- Closes a service opening in the sloping front of a tractor's steering cowl. Behind it is the hand release of the parking brake.
- Datum: middle of the slope's foot; y runs up the slope.
- The opening is 180 mm wide at y = 0 and would be 90 mm wide at y = 52, where it ends; its top corners are rounded.
- The front plate is 4 mm steel, 268 mm wide at the foot, narrowing to 112 mm at y = 162.
- Another cover starts directly below y = 0 and comes off separately.
- It sees splashes, kicks and hands, but no working load.
- It must come off with a hand tool, without reaching behind.
- Yearly need: 30.

A flat cover is enough because the front plate is flat. I laser-cut it from 2 mm S235, tumble the edges because hands touch them, and powder coat it.

It is a trapezium 224 mm wide at the foot, 160 mm at the top and 72 mm high. That laps the opening by 22 mm at each lower corner and 20 mm above. The lower edge stops at y = 0, so the cover underneath can be removed alone. At its top the front plate is still about 199 mm wide, so the cover stays within it.

Four 4.5 mm holes take M4 screws into threads in the front plate, at (±100, 11) and (±68, 62). They lie outside the opening, and nothing has to be held from behind. The upper corners are rounded to 8 mm, the lower ones to 2 mm.

The model, in build123d:

```python
"""Hatch cover. The brake's hand release lies behind it when the handlebar is turned to the right."""

from build123d import *

HATCH = ((112, 0), (80, 72))
HATCH_THICK = 2
HATCH_SCREWS = [(k * x, y) for x, y in ((100, 11), (68, 62)) for k in (1, -1)]
CLEARANCE = {3: 3.4, 4: 4.5, 5: 5.5, 6: 6.6, 8: 9, 10: 11, 12: 13}


def trapezium(foot, top, radius=0):
    """From the half width and the height of its foot and its top."""
    with BuildSketch() as outline:
        Polygon(foot, top, (-top[0], top[1]), (-foot[0], foot[1]), align=None)
        if radius:
            fillet(outline.vertices().group_by(Axis.Y)[-1], radius)
    return outline.sketch


with BuildPart() as cover:
    with BuildSketch() as outline:
        add(trapezium(*HATCH, 8))
        fillet(outline.vertices().group_by(Axis.Y)[0], 2)
        with Locations(*HATCH_SCREWS):
            Circle(CLEARANCE[4] / 2, mode=Mode.SUBTRACT)
    extrude(amount=HATCH_THICK)

result = cover.part
```
